- Hinge pin of a folding drone arm. The arm swings 60° by hand and carries flight loads when spread.
- Heights are from the underside of the lower deck, in mm.
- Reamed 16 bores: lower deck 0 to 4, upper deck 104 to 108, a block on it 108 to 130.
- The arm turns on two dry bushes, 16 bore, at 4 to 16 and 92 to 104. Nothing may squeeze them endwise.
- A retaining plate with a 9 hole lies on the block's top face, for an M8 screw.
- The pin goes in and out from above. There are 7 mm free below the deck.
- Full thrust tips the arm with 395 N m, which the two bushes pass to the pin.
- Wet and dusty, no grease. 80 a year.

The decks, 104 mm apart between centres, answer 395 N m with 3,800 N on the pin at each end. The lever from a deck's middle to the bush's middle is about 8 mm, so bending is 3,800 × 8.1 / 399 = 77 MPa. Stainless 303 yields at about 240 MPa, doesn't rust in dry bushes and turns easily.

The shank is 15.96 mm, so it slides through every bore by hand. It has no head or shoulder: a clamped shoulder would pinch the bushes. Instead its top end is tapped M8 and the pin hangs from the retaining plate.

At 132 mm long it ends flush with the block and stands 2 mm out below, so the lower deck bears over its full thickness. The thread is 18 mm deep and its drilling keeps its full 6.8 mm only to just above the upper deck. The drill's point reaches 1.8 mm into the deck's height, which takes at most 3% off the pin's section modulus, where there is little bending. Both ends have 1 mm chamfers to lead it in.

The model, in build123d:

```python
"""Pivot pin. Goes in from above and hangs from the retaining plate, so that nothing squeezes the bushes.

z = 0 is the pin's lower end, 2 below the underside of the lower deck.
"""

from build123d import *

ARM_Z = 675  # arm axes above the skids
CLAMP = 100
PIVOT_D = 16
PLUNGER_THREAD = 26
DECK_T = 4
LOW_Z, TOP_Z = ARM_Z - CLAMP / 2 - DECK_T, ARM_Z + CLAMP / 2  # underside of each deck
DECK_Z = TOP_Z + DECK_T  # on the upper deck
LOCK_BLOCK_T = PLUNGER_THREAD - DECK_T
LOW = (Align.CENTER, Align.CENTER, Align.MIN)


def rod(d, z0, z1, at=(0, 0), mode=Mode.ADD):
    """Adds or cuts a round along Z in the part that is being built."""
    with Locations((*at, z0)):
        Cylinder(d / 2, z1 - z0, align=LOW, mode=mode)


PIVOT_L, PIVOT_SHANK_D, PIVOT_THREAD_L = DECK_Z + LOCK_BLOCK_T - LOW_Z + 2, PIVOT_D - 0.04, 18

with BuildPart() as pin:
    Cylinder(PIVOT_SHANK_D / 2, PIVOT_L, align=LOW)
    chamfer(pin.edges().filter_by(GeomType.CIRCLE), 1)
    rod(8, PIVOT_L - PIVOT_THREAD_L, PIVOT_L, mode=Mode.SUBTRACT)
    rod(6.8, PIVOT_L - PIVOT_THREAD_L - 3.8, PIVOT_L, mode=Mode.SUBTRACT)

result = pin.part
```
